Design the vacuum casing over the Ø220 mm, 18,000 rpm rotor of a dry pump. Heights are from its seam with the body.

- The body's face has an O-ring of Ø253 mm mean diameter, and eight M6 threads on Ø270.
- A Ø244.94 mm channel plate, centred on the rotor, stands 20 mm high.
- Three fixed cylinders run as little as 0.2 mm from the rotor. The outer is Ø234.1, shrunk in, with its top at 88 mm. The others hang from a roof at 93 mm by six M4 on Ø144 and six M3 on Ø185; the larger flange centres in Ø224. An inlet screen takes four M3 on Ø104.
- The inlet neck has a Ø71.9 spigot, a shoulder at 103 mm, and a weld on the vacuum side. Claw clamps reach under its flange at 116 mm.
- Fragments of a burst rotor must stay inside.
- 500 a year.

Gaps of 0.2 mm decide how this is made. I turn it from a 6061 billet and leave stock on the inside until the neck is welded in, as the weld pulls the crown. Then I cut the seal face, the Ø245 register, the Ø234 chamber, the Ø224 seat and the roof in one chucking, so that the fixed cylinders stand true to the channel plate and the rotor.

The barrel wall is 10.5 mm. Vacuum alone would load it with only 0.1 MPa × 127.5 / 10.5 = 1.2 MPa; the thickness is there for a burst rotor, which needs a test.

The Ø286 flange is 28 mm thick, with sunk screw heads.

The crown is 16 mm thick, but dished to 10 mm round the neck. That gives the claw clamps 13 mm under the inlet flange instead of 7. All threads in the roof are blind, so no screw opens a leak; under the dish, the screen's holes still leave about 2 mm of metal.

A recess 2 mm deep round the neck's seat keeps the weld clear of the flat screen.

The part in build123d (millimetres):

```python
"""Upper housing."""

from build123d import *

Z_DECK = 255
Z_SEAM = 259
Z_RING = 287
Z_SHOULDER = 356.5
Z_CROWN = 368
RING_R = 143
BARREL_R, CROWN_R = 127.5, 113
HOUSING_SCREWS = (135, 8, 35.5)  # radius, count, first angle
NECK_SPIGOT = 72
WELD_R = 42
WELD_SUNK = 2
DISH_R, Z_DISH = 64, 362  # room for the claw clamps
CHAMBER_R, Z_ROOF, Z_LINER_TOP = 117, 352, 347
SCREEN_SCREWS = (52, 4, 45)
OUTER_WALL = (112, CHAMBER_R + 0.05)
INNER_SCREWS, MIDDLE_SCREWS = (72, 6, 0), (92.5, 6, 30)
ROOF_THREADS = [(INNER_SCREWS, 4, 9), (MIDDLE_SCREWS, 3, 7), (SCREEN_SCREWS, 3, 6)]  # size and depth
PLATE_R, PLATE_T = 122.5, 24
G38 = 16.66
G14 = 13.16
G18 = 9.73
TAP_DRILLS = {G38: 15.25, G14: 11.8, G18: 8.8}
METRIC = {3: (0.5, 3.4, 5.5, 2.5, 6.5), 4: (0.7, 4.5, 7, 3, 8), 5: (0.8, 5.5, 8.5, 4, 9), 6: (1, 6.6, 10, 5, 11), 8: (1.25, 9, 13, 6, 15)}
HEAD_SUNK = {4: 4.2, 5: 5.5, 6: 6.5}
UP = Vector(0, 0, 1)
DOWN = Vector(0, 0, -1)


def at(angle, u, t=0, z=0):
    return Vector(u, t, z).rotate(Axis.Z, angle)


def pattern(holes, z=0):
    radius, count, first = holes
    return [at(first + 360 * k / count, radius, 0, z) for k in range(count)]


def outline(points, plane=Plane.XZ):
    """A closed sketch through (x, y) or (x, y, corner radius)."""
    with BuildSketch(plane) as sketch:
        Polygon(*[p[:2] for p in points], align=None)
        for x, y, radius in (p for p in points if len(p) == 3):
            fillet(sketch.vertices().sort_by_distance((x, y, 0))[0], radius)
    return sketch.sketch


def turned(points):
    with BuildPart() as solid:
        revolve(outline(points), Axis.Z)
    return solid.part


def sink(places, along, profile, mode=Mode.SUBTRACT):
    """Cuts a round form (radius, depth) into the piece at each place."""
    tool = turned([(0, profile[0][1]), *profile] + ([(0, profile[-1][1])] if profile[-1][0] else []))
    return add([Plane(place, z_dir=along).location * tool for place in places], mode=mode)


def tap_drill(d, pitch):
    return TAP_DRILLS.get(d, round(d - pitch + 0.01, 1))


def tap(places, along, d, depth, pitch=None, mode=Mode.SUBTRACT):
    pitch = pitch or METRIC[d][0]
    core, floor = tap_drill(d, pitch), depth + 2 * pitch
    return sink(places, along, [(d / 2, 0), (d / 2, depth), (core / 2, depth), (core / 2, floor), (0, floor + 0.3 * core)], mode)


def counterbore(places, along, d, sunk, depth):
    _, hole, _, _, wide = METRIC[d]
    sink(places, along, [(wide / 2, 0), (wide / 2, sunk), (hole / 2, sunk), (hole / 2, depth)])


ring, shoulder, crown, dish, roof, liner = (z - Z_SEAM for z in (Z_RING, Z_SHOULDER, Z_CROWN, Z_DISH, Z_ROOF, Z_LINER_TOP))
spigot = Z_DECK + PLATE_T + 1 - Z_SEAM
with BuildPart() as housing:
    revolve(outline([
        (0, 0), (RING_R - 0.6, 0), (RING_R, 0.6), (RING_R, ring, 3), (BARREL_R, ring, 1), (BARREL_R, shoulder, 7), (CROWN_R, shoulder, 1), (CROWN_R, crown, 3),
        (DISH_R + 3, crown), (DISH_R - 3, dish), (0, dish)]), Axis.Z)
    # register on the channel plate, pumping chamber, room for the weld, and the neck's seat
    revolve(outline([
        (0, 0), (PLATE_R + 0.6, 0), (PLATE_R, 1.5), (PLATE_R, spigot), (CHAMBER_R + 0.5, spigot), (CHAMBER_R, spigot + 2), (CHAMBER_R, liner), (OUTER_WALL[0], liner),
        (OUTER_WALL[0], roof, 0.8), (WELD_R + WELD_SUNK, roof), (WELD_R, roof + WELD_SUNK), (NECK_SPIGOT / 2, roof + WELD_SUNK), (NECK_SPIGOT / 2, dish), (0, dish)]), Axis.Z, mode=Mode.SUBTRACT)
    counterbore(pattern(HOUSING_SCREWS, ring), DOWN, 6, HEAD_SUNK[6], ring)
    for holes, d, deep in ROOF_THREADS:
        tap(pattern(holes, roof), UP, d, deep)

result = housing.part
```
